- Two small geared motors lie back to back on a plate, each centred in its hub by a boss only 1.5 mm long. This part keeps both from backing out.
- Datum: an M3 thread in the plate, midway between them. Their flat backs stand 15 mm to either side.
- The cans are 28 mm across. Their axis is 18.5 mm off the plate and 5 mm from the datum, toward the plate's middle.
- At least half of each boss must stay inside its hub when a motor is pushed with 10 N.
- It goes in from behind the plate, with the motors in place.
- A neighbour's lug starts 13.7 mm from the datum, toward the plate's middle.
- A lead 1.6 mm thick runs between the two backs toward the plate's middle, 8 mm off the plate and 9.3 mm from the datum toward one motor. It needs a free way.
- 40 a year.

A spacer between two flat backs needs a floor for the screw and two uprights, so I make it a U. PA12 powder printing gives it without tooling and is kind to the painted cans.

It is 29.6 mm long in the 30 mm gap, 0.2 a side, so it drops in without forcing the motors apart. The lower corners are chamfered by 1 mm to find the gap. At 15 mm high it covers the cans from 4.5 mm off the plate upward, and the open top leaves the M3 screw within reach of a key.

The floor is 5 mm thick and the uprights 4, all 12 wide. With 10 N at its tip an upright sees 10 × 10/32 = 3 MPa and bends 0.03 mm. The floor bends too, for only the screw's head holds it down, 8 mm short of the upright. That adds 10 × 12.5² × 8/(1700 × 125) = 0.06 mm at the tip. The screw's clearance can put the whole 0.4 mm of gap on one side. The motor then moves 0.5 mm, and 1 mm of boss stays inside the hub, where 0.75 mm is needed.

Floor and uprights of 2.5 mm would not do: the upright would bend 0.25 mm and the floor would add 0.7 mm, which leaves only 0.15 mm of boss inside. The lead passes 0.7 mm clear of the upright, so the uprights stay at 4 mm. The screw is an M3 × 8, which reaches 3 mm into the plate.

CAD program (FreeCAD, mm):

```python
"""Keeper. Stands between the backs of two motors and keeps them on their hubs."""

import FreeCAD as App
import Part
from FreeCAD import Vector

M3_CLEAR = 3.4
SEAT_PLAY = 0.2  # a side, on laser-cut and sintered seats
MOTOR_Y = 34
CAN_L = 19
KEEPER_W = 12
KEEPER_H = 15
KEEPER_WALL = 4  # leaves a lead its way inside
KEEPER_FLOOR = 5  # stiff, for only the screw's head holds it down

length = 2 * (MOTOR_Y - CAN_L - SEAT_PLAY)
keeper = Part.makeBox(length, KEEPER_W, KEEPER_H, Vector(-length / 2, -KEEPER_W / 2, 0))
low_ends = [
    e
    for e in keeper.Edges
    if abs(e.CenterOfMass.z) < 1e-6 and abs(abs(e.CenterOfMass.x) - length / 2) < 1e-6
]
keeper = keeper.makeChamfer(1, low_ends)

inside = length - 2 * KEEPER_WALL
keeper = keeper.cut(
    Part.makeBox(inside, KEEPER_W, KEEPER_H, Vector(-inside / 2, -KEEPER_W / 2, KEEPER_FLOOR))
)
keeper = keeper.cut(Part.makeCylinder(M3_CLEAR / 2, KEEPER_FLOOR + 2, Vector(0, 0, -1)))

result = keeper
Part.show(result)
```
